This part carries the mains electrics of a mobile therapy machine on the flat rear face of an 80 mm wide column, under a cover; with x to the right seen from behind and z above the floor, the column offers M4 threads at x ±12, z 280 and 345, and the room is 160 mm either side up to z 190, narrowing to 80 mm at z 365. It holds a 760 g power supply with M4 threads 150 × 50 mm apart about (0, 201), a mains inlet on two M3 posts at (±20, 312), four posts for the cover at (±126, 182) and (±58, 334), and three M4 earth terminals. A 50 mm square heat sink passes through at (−67, 293), a key must reach screws at (±126, 160) and (±48, 350) from behind, and 300 are needed a year.

Everything here bolts to one plane, so a flat plate does the job with no bends. It is 2 mm galvanised sheet, laser-cut, and stays unpainted, which gives the earth terminals bare metal.

The outline is 280 mm wide at the foot and tapers to 120 mm at z 365, inside the cover's slope, with 8 mm corners. The heat sink gets a slot 54 mm high that runs out through the left edge, leaving 2 mm round the sink.

M4 screws pass through 4.5 mm holes. Four 12 mm holes let the key through to the screws in front.

The inlet's two screws need care. At x ±20 they lie over the column, where a raised head would hold the tray off its seat. Their 3.4 mm holes are countersunk on the column side, so the heads sink flush. The supply, cover and earth screws all lie beyond ±40 mm, clear of the column, and need only plain holes.

The part in CadQuery (millimetres):

```python
"""Supply tray, drawn flat and seen from behind: y is the height above the floor, and z = 0 is the face that lies on the column."""

import cadquery as cq

SIDES = (1, -1)
CLEAR = {3: 3.4, 4: 4.5, 5: 5.5, 6: 6.6, 8: 9, 10: 11}
TRAY_T = 2
COVER_BLOCKS = [(s * x, z) for x, z in ((126, 160), (48, 350)) for s in SIDES]  # of the front cover
COVER_SCREWS = [(s * x, z) for x, z in ((126, 182), (58, 334)) for s in SIDES]  # of the rear cover
TRAY_SCREWS = [(s * 12, z) for z in (280, 345) for s in SIDES]  # M4 x 5 into the column's threads: they end flush with its bore, where a mast slides
SUPPLY_Z = 201
SUPPLY_HOLES = (150, 50)
INLET_Z = 312
INLET_HOLES = 40
EARTH_STUDS = [(62, 290), (-116, 152), (116, 152)]
SINK_X = 67
SINK_Z = 293
SINK_W = 50


def grid(size):
    return [(a * size[0] / 2, b * size[1] / 2) for a in SIDES for b in SIDES]


def tray_outline():
    half = [(140, 143), (140, 195), (60, 365)]
    return (
        cq.Workplane("XY")
        .polyline(half + [(-x, z) for x, z in half[::-1]])
        .close()
        .extrude(TRAY_T)
        .edges("|Z")
        .fillet(8)
        .faces(">Z")
        .workplane(origin=(0, 0, 0))
        .pushPoints(TRAY_SCREWS)
        .hole(CLEAR[4])
    )


def supply_tray_blank():
    # the heat sink passes here
    sink = (
        cq.Workplane("XY")
        .center(2 - SINK_W / 2 - SINK_X, SINK_Z)
        .rect(2 * SINK_W, SINK_W + 4)
        .extrude(TRAY_T)
        .edges("|Z")
        .fillet(3)
    )
    supply_screws = [(x, SUPPLY_Z + z) for x, z in grid(SUPPLY_HOLES)]
    return (
        tray_outline()
        .faces(">Z")
        .workplane(origin=(0, 0, 0))
        .pushPoints(supply_screws + COVER_SCREWS + EARTH_STUDS)
        .hole(CLEAR[4])
        .cut(sink)
        .faces(">Z")
        .workplane(origin=(0, 0, 0))
        .pushPoints(COVER_BLOCKS)
        .hole(12)  # a key reaches the front cover's screws
    )


result = (
    supply_tray_blank()
    .faces("<Z")
    .workplane(origin=(0, INLET_Z, 0))
    .pushPoints([(s * INLET_HOLES / 2, 0) for s in SIDES])
    .cskHole(CLEAR[3], 6.72, 90)
)
```
